A drone's left motor pod tilts on a fixed leg. This is the pod's inboard wall. From the point where tilt axis and motor axis cross (x outboard, y aft, z up, mm):
- The leg's face is at x −14.5 and must not rub.
- A metal bracket carries all flight loads. Its 13 mm round boss passes through on the tilt axis; its spine lies outboard of x −12, with a tail 5 wide down to z −22. Bond to it.
- A 6 mm spout on the leg, at y 10, z 5.8 when upright, brings the motor leads in and ends at x −12.5.
- The pod tilts 90° forward and 15° back. Beyond 3° more it must be stopped, against 0.35 N·m.
- The pod's shell, 1 mm thick, meets this wall at x −12. It is 37 wide, from z −35 to a flat top at 15, and must come off for service.
- Spray should stay out. 100 a year.

The bracket carries the motor, so this wall only closes the pod, guides the shell and stops the tilt. It is 2 mm of sintered PA12, from x −14 to −12, which leaves 0.5 mm to the leg: narrow enough to hold off spray without rubbing.

The leads' spout has to sweep past the wall, so it runs in a curved slot 6.4 mm wide at 11.5 mm radius. I let the ends of that slot be the stops. The spout's 0.2 mm of play adds 1° there, so ends set 3° past the travel would stop the pod only at 4°, 1° more than allowed. They lie 1° past the travel each way instead and stop the pod at 2°, which leaves 1° (0.2 mm) for the scatter of sintering. The servo's 0.35 N·m presses there with 30 N, on 1.5 × 6 mm of overlap: about 3.4 MPa, which nylon takes.

A 1 mm lip reaches 1.5 mm into the shell and locates it. Two screws, put in from the leg's side with their heads sunk in the wall, hold it. A small fork on the outboard face straddles the bracket's tail, so the wall cannot be bonded on at an angle.

The part in CadQuery (millimetres):

```python
"""Pod frame left."""

import math
from functools import cache
import cadquery as cq

BOND = 0.08  # bond line
PLAY = 0.2  # between sintered pieces that slide
TILT_FORWARD, TILT_BACK, TILT_OVERRUN = 90, 15, 1  # the spout's play adds 1° to the overrun
POD_IN, POD_SPLIT, POD_TOP, POD_WALL = -14, -12, 15, 1
POD_OUTLINE = [(0, 22), (10, 19.5), (15.5, 13), (18.3, 2), (18.6, -8), (17.5, -18), (14, -27.5), (7.5, -33.5), (0, -35)]  # aft half (y, z); the top is cut flat
POD_CENTRE = -6
POD_ROWS = [(POD_IN, 1), (0, 0.995), (9, 0.985), (14, 0.955), (17.2, 0.88), (19.2, 0.74), (20.2, 0.52)]  # (x, size of the outline)
DECK = (12, 14)
SPINE_W = 13
POST_W = 5
POD_SCREWS = [(14.2, -13), (-9, -25)]  # clear of the leg when the pod is tilted forward
SPOUT_R = 11.5
SPOUT_ANGLE = 60
SPOUT_D = 6
TILT_SERVO = (23, 10, 20.5)
SERVO_AXIS = 6
EAR_PITCH = 28
SERVO_EARS = [TILT_SERVO[0] / 2 - SERVO_AXIS + way * EAR_PITCH / 2 for way in (-1, 1)]  # along its case, from its axis
TAP_CLEAR = 2.5
TAP_HEAD = 4.6


def faired(rows, at):
    """The values of a table at a place between its rows, on smooth curves that never overshoot them."""
    rates = [[(v - u) / (b[0] - a[0]) for u, v in zip(a[1:], b[1:])] for a, b in zip(rows, rows[1:])]
    slopes = [rates[0], *([2 * p * q / (p + q) if p * q > 0 else 0 for p, q in zip(a, b)] for a, b in zip(rates, rates[1:])), rates[-1]]
    k = max(0, min(sum(r[0] <= at for r in rows) - 1, len(rows) - 2))
    h = rows[k + 1][0] - rows[k][0]
    t = (at - rows[k][0]) / h
    return [(1 + 2 * t) * (1 - t) ** 2 * a + t * (1 - t) ** 2 * h * p + t * t * (3 - 2 * t) * b + t * t * (t - 1) * h * q
            for a, b, p, q in zip(rows[k][1:], rows[k + 1][1:], slopes[k], slopes[k + 1])]


def evenly(rows, count, scales):
    """That many rows at even steps along a table: a loft through uneven sections bulges."""
    run = [0]
    for a, b in zip(rows, rows[1:]):
        run.append(run[-1] + math.hypot(*((v - u) * k for u, v, k in zip(a, b, scales))))
    return [faired([(s, *r) for s, r in zip(run, rows)], run[-1] * k / (count - 1)) for k in range(count)]


def curve(points, closed=False):
    return cq.Edge.makeSpline([cq.Vector(*p) for p in points], periodic=closed, parameters=list(range(len(points) + closed)))


def inset(points, by):
    """The points of a clockwise outline, moved inward."""
    moved = []
    for k, (y, z) in enumerate(points):
        (y0, z0), (y1, z1) = points[max(k - 1, 0)], points[min(k + 1, len(points) - 1)]
        length = math.hypot(y1 - y0, z1 - z0)
        moved.append((y + by * (z1 - z0) / length, z - by * (y1 - y0) / length))
    return moved


@cache
def pod(wall=0.0):
    wires = []
    for x, size in evenly(POD_ROWS, 14, (1, 24)):
        crown = max(0.0, 1 - size) / 0.7
        half = [(y * size, POD_CENTRE + (z - POD_CENTRE) * size) for y, z in POD_OUTLINE]
        ring = half + [(-y, z) for y, z in half[-2:0:-1]]
        ring = inset(ring[-1:] + ring + ring[:1], wall)[1:-1]
        wires.append(cq.Wire.assembleEdges([curve([(x - wall * math.sqrt(crown) * (x > 0), y, z) for y, z in ring], closed=True)]))
    return cq.Workplane(obj=cq.Solid.makeLoft(wires))


def rod(y, z, d, x0, x1):
    return cq.Workplane("YZ", origin=(x0, y, z)).circle(d / 2).extrude(x1 - x0)


def pod_slab(x0, x1, z0=-60.0, z1=POD_TOP):
    return cq.Workplane("XY").box(x1 - x0, 100, z1 - z0, centered=False).translate((x0, -50, z0))


def polar(r, angle):
    return r * math.cos(math.radians(angle)), r * math.sin(math.radians(angle))


# a lip that locates the shell, and a fork for the bracket's tail
tail = (
    cq.Workplane("YZ", origin=(POD_SPLIT - 1, 0, 0))
    .center(0, -SERVO_EARS[1] / 2)
    .slot2D(SERVO_EARS[1] + POST_W + 2 * BOND, POST_W + 2 * BOND, 90)
    .extrude(3)
)
lip = (
    pod(POD_WALL + 0.15)
    .intersect(pod_slab(POD_SPLIT - 0.5, POD_SPLIT + 1.5, z1=DECK[0]))
    .cut(pod(2 * POD_WALL + 0.15))
    .union(rod(0, -SERVO_EARS[1], POST_W + 2.2, POD_SPLIT - 0.5, POD_SPLIT + 1.5))
    .cut(tail)
)

# the pod's inboard wall, bonded to the bracket
frame = pod().intersect(pod_slab(POD_IN - 1, POD_SPLIT)).union(lip)
for y, z in POD_SCREWS:
    boss = rod(y, z, TAP_HEAD + 1.6, POD_SPLIT - 0.5, POD_SPLIT + 1.5).intersect(pod(POD_WALL + 0.15))
    frame = (
        frame.union(boss)
        .cut(rod(y, z, TAP_CLEAR, POD_IN - 1, 0))
        .cut(rod(y, z, TAP_HEAD, POD_IN - 1, POD_SPLIT + 0.1))
    )
frame = frame.cut(rod(0, 0, SPINE_W + 2 * BOND, POD_IN - 1, 0))

# the slot in which the leg's spout runs
start = 90 - SPOUT_ANGLE + TILT_BACK + TILT_OVERRUN
end = start - (TILT_BACK + TILT_FORWARD + 2 * TILT_OVERRUN)
middle = (start + end) / 2
outer, inner = SPOUT_R + SPOUT_D / 2 + PLAY, SPOUT_R - SPOUT_D / 2 - PLAY
slot = (
    cq.Workplane("YZ", origin=(POD_IN - 1, 0, 0))
    .moveTo(*polar(outer, start))
    .threePointArc(polar(outer, middle), polar(outer, end))
    .tangentArcPoint(polar(inner, end), relative=False)
    .threePointArc(polar(inner, middle), polar(inner, start))
    .tangentArcPoint(polar(outer, start), relative=False)
    .close()
    .extrude(POD_SPLIT - POD_IN + 1.2)
)

result = frame.cut(slot)
```
